- Last gear and output shaft of a hobby servo: turns the user's horn and a position sensor.
- Datum, mm: shaft axis; Z 0 lies 2.6 below the top of the lower bearing boss.
- Lower bearing: fixed boss, 6.14 diameter. Upper: bronze bush, 6 bore, Z 10.7 to 13.7.
- Driven at 33:13 by a pinion of module 0.5, 25°, shift +0.15, 11.5 away, from Z 1.4. Above it, Z 6.4 to 10.3, turns a 14.64 wheel.
- Sensor shaft from below: 3.5 with 2.2 flats, tip Z 6.5; no backlash, but it must be free to tilt.
- Horn: standard 25-tooth, 5.9 spline, tip Z 18.6, 3 mm screw.
- Fixed stop faces 60° either side of the pinion's direction, radius 4.9 outward, Z 8.5 to 11.4. Travel ±95°.
- Torque 0.41 N m; 1 N m at the stops; 41 N sideways on the horn.
- 200,000 a year, greased.

Gear, shaft, stop and sensor coupling all turn together, so they are one acetal moulding with no joint to slip. Acetal slides well on the boss and in the bush.

The 33 teeth are 4.7 mm wide and stop 0.3 mm below the wheel overhead. A 1.7 mm web joins the rim to the hub, which avoids a solid disc 4.7 mm thick. The skirt's 6.2 mm bore runs on the boss with 0.06 mm of play, and the 5.96 mm journal has 0.04 mm in the bush. A shoulder at Z 10.55 leaves 0.15 mm of end float.

The lug spans 50° opposite the pinion and reaches a radius of 7.1 mm, so it meets the stops at ±95° and never comes near the wheel. At 1 N m it bears 167 N at a mean radius of 6 mm.

The sensor's slot is 0.2 mm loose. Four short crush ribs grip only the tip of the flats, which takes out backlash and still allows tilt. A 2.4 mm pilot hole takes the horn screw.

The model, in FreeCAD:

```python
"""Output gear."""

import FreeCAD as App
import Part
from FreeCAD import Vector
from math import acos, cos, degrees, pi, radians, sin, tan

DRAFT = 0.5
LEAD_IN, EDGE_R, INNER_R = 0.3, 0.2, 0.35
SEAT_PLAY, END_PLAY, FACE_GAP = 0.2, 0.15, 0.3
RUN_PLAY = 0.04
CRUSH_R, CRUSH = 0.3, 0.05  # crush ribs, and how far each stands into what it grips
SPLINE_Z = 44
DECK_Z = 22.7
DECK_T = 1.3
UNDER_DECK = DECK_Z - DECK_T
MESHES = [
    dict(module=0.3, pinion=10, wheel=50, pressure_angle=20, shift=0.4, face=1, thicker=(0, -0.2)),
    dict(module=0.3, pinion=12, wheel=48, pressure_angle=25, shift=0.2, face=2, thicker=(0, -0.15)),
    dict(module=0.4, pinion=10, wheel=35, pressure_angle=25, shift=0.2, face=3.9, thicker=(0.05, -0.15)),
    dict(module=0.5, pinion=13, wheel=33, pressure_angle=25, shift=0.15, face=4.7, thicker=(-0.1, 0.02)),
]
GEAR1_Z = DECK_Z + 0.5
GEAR2_Z = GEAR1_Z + MESHES[0]["face"] + FACE_GAP
GEAR3_Z = GEAR2_Z + MESHES[1]["face"] + FACE_GAP
SPLINE_D, SPLINE_ROOT, SPLINE_TEETH, SPLINE_L = 5.9, 5.4, 25, 3.7  # 25T standard servo spline
HORN_HOLE, HORN_DEPTH = 2.4, 10  # pilot for a 3 mm horn screw, its depth
BUSH_BORE = 6
BUSH_L = 3
BUSH_TOP = 39.1
JOURNAL_D = BUSH_BORE - RUN_PLAY
SKIRT_D, SKIRT_H, OUTPUT_WEB, OUTPUT_RIM, HUB_D = 8.7, 1.4, 1.7, 12.4, 7.7
OUTPUT_Z, OUTPUT_FACE = GEAR3_Z - SKIRT_H, MESHES[3]["face"]
SKIRT_BORE = 6.2
SKIRT_DEPTH = 2.6
DECK_BOSS_Z = OUTPUT_Z + SKIRT_DEPTH
LUG_ANGLE, LUG_R, LUG_CORE_D, LUG_CORE_R = 50, 7.1, 1.8, 5
POT_SHAFT = 3.5
POT_FLATS = 2.2
POT_TOP = UNDER_DECK + 10.5
SLOT_D, SLOT_FLATS, SLOT_TOP = POT_SHAFT + SEAT_PLAY, POT_FLATS + SEAT_PLAY, POT_TOP + 0.5
GRIP_PITCH, GRIP_L = 1.5, 1.2


def polar(r, angle, z):
    return Vector(r * cos(radians(angle)), r * sin(radians(angle)), z)


def turned(*outline):
    """A round body about Z from (diameter, z) points, closed along the axis."""
    points = [Vector(0, 0, outline[0][1])]
    points += [Vector(d / 2, 0, z) for d, z in outline]
    points += [Vector(0, 0, outline[-1][1]), points[0]]
    return Part.Face(Part.makePolygon(points)).revolve(Vector(0, 0, 0), Vector(0, 0, 1), 360)


def drafted(d, z, height, angle=DRAFT):
    """A disc extruded up (or down, if height is negative), drawing in by the draft angle."""
    return turned((d, z), (d - 2 * abs(height) * tan(radians(angle)), z + height))


def flatted(d, flats, z, height, angle=DRAFT):
    """A drafted disc with two flats, which draw in by the same angle."""
    y, end = flats / 2, flats / 2 - height * tan(radians(angle))
    points = [Vector(-d, -y, z), Vector(-d, y, z), Vector(-d, end, z + height), Vector(-d, -end, z + height)]
    slab = Part.Face(Part.makePolygon(points + points[:1])).extrude(Vector(2 * d, 0, 0))
    return drafted(d, z, height, angle).common(slab)


def bore(d, mouth, floor, draft=0.0):
    """A hole along Z with a lead-in chamfer at its mouth."""
    way = 1 if floor > mouth else -1
    narrow = d - 2 * abs(floor - mouth) * tan(radians(draft))
    return turned((d + 2 * LEAD_IN, mouth), (d, mouth + way * LEAD_IN), (narrow, floor))


def crush_rib(start, end):
    """A thin round rib along Z, with a lead-in at its start."""
    return turned((CRUSH_R, start), (2 * CRUSH_R, start + 2 * LEAD_IN), (2 * CRUSH_R, end))


def ring(shape, d, z):
    """The circular edge of about that diameter at height z."""
    circles = [e for e in shape.Edges if isinstance(e.Curve, Part.Circle) and abs(e.CenterOfMass.z - z) < 0.01]
    return min(circles, key=lambda e: abs(e.Length - pi * d))


def gear_outline(mesh, teeth, shift, thicker, z):
    """Involute spur teeth with round roots; a tooth points along +X."""
    module, alpha = mesh["module"], radians(mesh["pressure_angle"])
    base = module * teeth / 2 * cos(alpha)
    tip = module * (teeth + 2 + 2 * shift) / 2
    root = tip - 2.25 * module
    foot = root + 0.25 * module
    middle = (foot + tip) / 2
    pitch = 360 / teeth

    def involute(a):
        return tan(a) - a

    def half(r):
        return degrees((pi / 2 + 2 * shift * tan(alpha) + thicker) / teeth + involute(alpha) - involute(acos(base / r)))

    edges = []
    for k in range(teeth):
        a = k * pitch
        arcs = [
            [(foot, -half(foot)), (middle, -half(middle)), (tip, -half(tip))],
            [(tip, -half(tip)), (tip, 0), (tip, half(tip))],
            [(tip, half(tip)), (middle, half(middle)), (foot, half(foot))],
            [(foot, half(foot)), (root, pitch / 2), (foot, pitch - half(foot))],
        ]
        for arc in arcs:
            edges.append(Part.Arc(*[polar(r, a + angle, z) for r, angle in arc]).toShape())
    return Part.Face(Part.Wire(edges))


def wheel(stage, z):
    mesh = MESHES[stage]
    return gear_outline(mesh, mesh["wheel"], -mesh["shift"], mesh["thicker"][1], z)


teeth_top, top = SKIRT_H + OUTPUT_FACE, SPLINE_Z - OUTPUT_Z
shoulder, spline_foot = BUSH_TOP - BUSH_L - END_PLAY - OUTPUT_Z, top - SPLINE_L
step, flank = 180 / SPLINE_TEETH, (SPLINE_D + SPLINE_ROOT) / 4

edges = []
for k in range(2 * SPLINE_TEETH):
    crest = (SPLINE_ROOT if k % 2 else SPLINE_D) / 2
    arc = Part.Arc(
        polar(flank, (k - 0.5) * step, spline_foot),
        polar(crest, k * step, spline_foot),
        polar(flank, (k + 0.5) * step, spline_foot),
    )
    edges.append(arc.toShape())
spline = Part.Face(Part.Wire(edges)).extrude(Vector(0, 0, SPLINE_L))
spline = spline.common(turned((SPLINE_D + 0.2, spline_foot), (SPLINE_D + 0.2, top - 0.5), (SPLINE_D - 0.8, top)))

# Toothed rim on a web, and the skirt that runs on the deck's boss
gear = wheel(3, SKIRT_H).extrude(Vector(0, 0, OUTPUT_FACE))
recess = drafted(OUTPUT_RIM, SKIRT_H, OUTPUT_FACE - OUTPUT_WEB, 2)
recess = recess.makeFillet(INNER_R, [ring(recess, OUTPUT_RIM, teeth_top - OUTPUT_WEB)])
gear = gear.cut(recess)
gear = gear.fuse(drafted(SKIRT_D, teeth_top - OUTPUT_WEB, OUTPUT_WEB - teeth_top, 1)).removeSplitter()
gear = gear.makeFillet(INNER_R, [ring(gear, SKIRT_D, teeth_top - OUTPUT_WEB)])
gear = gear.cut(bore(SKIRT_BORE, 0, SKIRT_DEPTH))

# Hub, journal and spline
hub = drafted(HUB_D, teeth_top, shoulder - teeth_top, 1)
journal = Part.makeCylinder(JOURNAL_D / 2, spline_foot - shoulder, Vector(0, 0, shoulder))
gear = gear.fuse(hub).fuse(journal).removeSplitter()
gear = gear.makeFillet(EDGE_R, [ring(gear, HUB_D, teeth_top), ring(gear, JOURNAL_D, shoulder)])
gear = gear.fuse(spline).removeSplitter()

# Cored stop lug, as high as the hub
lug_h = shoulder - teeth_top
corners = [
    Vector(0, 0, teeth_top),
    polar(2 * LUG_R, 180 - LUG_ANGLE / 2, teeth_top),
    polar(2 * LUG_R, 180 + LUG_ANGLE / 2, teeth_top),
]
# Leaning the wedge outwards drafts both its sides by 1 degree
lean = lug_h * tan(radians(1)) / sin(radians(LUG_ANGLE / 2))
wedge = Part.Face(Part.makePolygon(corners + corners[:1])).extrude(Vector(-lean, 0, lug_h))
lug = drafted(2 * LUG_R, teeth_top, lug_h, 1).common(wedge)
gear = gear.fuse(lug).removeSplitter()
gear = gear.cut(drafted(LUG_CORE_D, shoulder, -lug_h, 1).translated(Vector(-LUG_CORE_R, 0, 0)))

# Slot for the potentiometer's flats with its crush ribs, and the horn screw's pilot hole
gear = gear.cut(flatted(SLOT_D, SLOT_FLATS, SKIRT_DEPTH, SLOT_TOP - DECK_BOSS_Z, DRAFT / 2))
gear = gear.cut(flatted(SLOT_D + 2 * LEAD_IN, SLOT_FLATS + 2 * LEAD_IN, SKIRT_DEPTH, LEAD_IN + 0.1, 45))
rib = crush_rib(POT_TOP - 3 * LEAD_IN - GRIP_L - OUTPUT_Z, SLOT_TOP - OUTPUT_Z)
rib_x, rib_y = GRIP_PITCH / 2, POT_FLATS / 2 - CRUSH + CRUSH_R
gear = gear.multiFuse([rib.translated(Vector(x, y, 0)) for x in (-rib_x, rib_x) for y in (-rib_y, rib_y)])
gear = gear.removeSplitter()
gear = gear.cut(bore(HORN_HOLE, top, top - HORN_DEPTH, draft=DRAFT))

result = gear
Part.show(result)
```
